- Holds two slot-type light switches beside a linear stage, where a vane on the carriage passes through them.
- Datum: the stage's flank (y 0, outward positive) and the bed under it (z 0); x from the bracket's middle.
- Flank: a T-slot at z 8 with M4 square nuts. Button heads Ø7.6, lock washers Ø7. The bracket must slide along for setting.
- Switches: beams at x ±12, y 15; bodies 13.6 wide across the travel. Each has two M3 screws, 7 nearer the middle and 7 apart in y. The slot's floor is 6 above the switch's foot.
- Vane: 2 thick at y 15, its tip at z 12.
- Room: 50 long, 25 out from the flank, 20 high.
- Load: handling only. 1,200 a year.

A small angle does this, and at 1,200 a year laser cutting and one bend beat any tool. It is 3 mm DC01 steel, zinc-plated. That thickness gives an M3 thread six turns, so the switches need no nuts underneath.

The bracket clears the bed by 0.3, so the shelf's top is at z 3.3 and the switch's slot floor at 9.3. The vane's tip passes 2.7 above it. The shelf is 41 × 22, and the upright leg 14 high.

The M4 screws stand at x ±4.5, between the switches, where a straight key reaches them. At z 8 they come close to the bend: the washer's lower edge would ride on its inner radius. So each hole is a slot 4.5 wide that runs down through the bend, and the washer lies flat.

The M3 holes are drilled and tapped after bending, so the bend's error doesn't shift the beams.

The part in CadQuery (millimetres):

```python
"""Switch bracket. y = 0 lies on the stage's flank, and outward is -y here; z = 0 is the bracket's underside, 0.3 above the bed. The screws' slots run through the bend."""

import cadquery as cq

CLEARANCE = {3: 3.4, 4: 4.5, 5: 5.5}
WIDTH = 145
FLANK_Y = WIDTH / 2
SLOT_Z = (8, 24.5)  # T-slots for DIN 562 M4 nuts
BEAM_Y = 87.5
STATION_Z = 0.3
STATION_L, STATION_W, STATION_H, STATION_T, STATION_R = 41, 22, 14, 3, 2
STATION_SCREW_X = 4.5  # between the switches, where a straight key passes over their screws
CORNER_R = 2  # of laser-cut outlines
SWITCH_X = 12  # beam from the station's middle
SWITCH_SCREW_X = 7
SWITCH_SCREW_SPAN = 7
SWITCH_SCREWS = [(side * (SWITCH_X - SWITCH_SCREW_X), FLANK_Y - BEAM_Y + k * SWITCH_SCREW_SPAN / 2) for side in (-1, 1) for k in (-1, 1)]
SIDES = (-1, 1)

t, outer = STATION_T, STATION_R + STATION_T
slot_top = SLOT_Z[0] - STATION_Z

bracket = (
    cq.Workplane("YZ")
    .moveTo(0, STATION_H)
    .lineTo(-t, STATION_H)
    .lineTo(-t, outer)
    .tangentArcPoint((-STATION_R, -STATION_R))
    .lineTo(-STATION_W, t)
    .lineTo(-STATION_W, 0)
    .lineTo(-outer, 0)
    .tangentArcPoint((outer, outer))
    .close()
    .extrude(STATION_L / 2, both=True)
    .edges("(|Y and >Z) or (|Z and <Y)")
    .fillet(CORNER_R)
)

slots = (
    cq.Workplane("XY")
    .pushPoints([(side * STATION_SCREW_X, -outer) for side in SIDES])
    .box(CLEARANCE[4], outer, slot_top, centered=(True, False, False))
)
flank_ends = (
    cq.Workplane("XZ")
    .pushPoints([(side * STATION_SCREW_X, slot_top) for side in SIDES])
    .circle(CLEARANCE[4] / 2)
    .extrude(t)
)
foot_ends = (
    cq.Workplane("XY")
    .pushPoints([(side * STATION_SCREW_X, -outer) for side in SIDES])
    .circle(CLEARANCE[4] / 2)
    .extrude(t)
)
switch_holes = cq.Workplane("XY").pushPoints(SWITCH_SCREWS).circle(3 / 2).extrude(t)

result = bracket.cut(slots).cut(flank_ends).cut(foot_ends).cut(switch_holes)
```
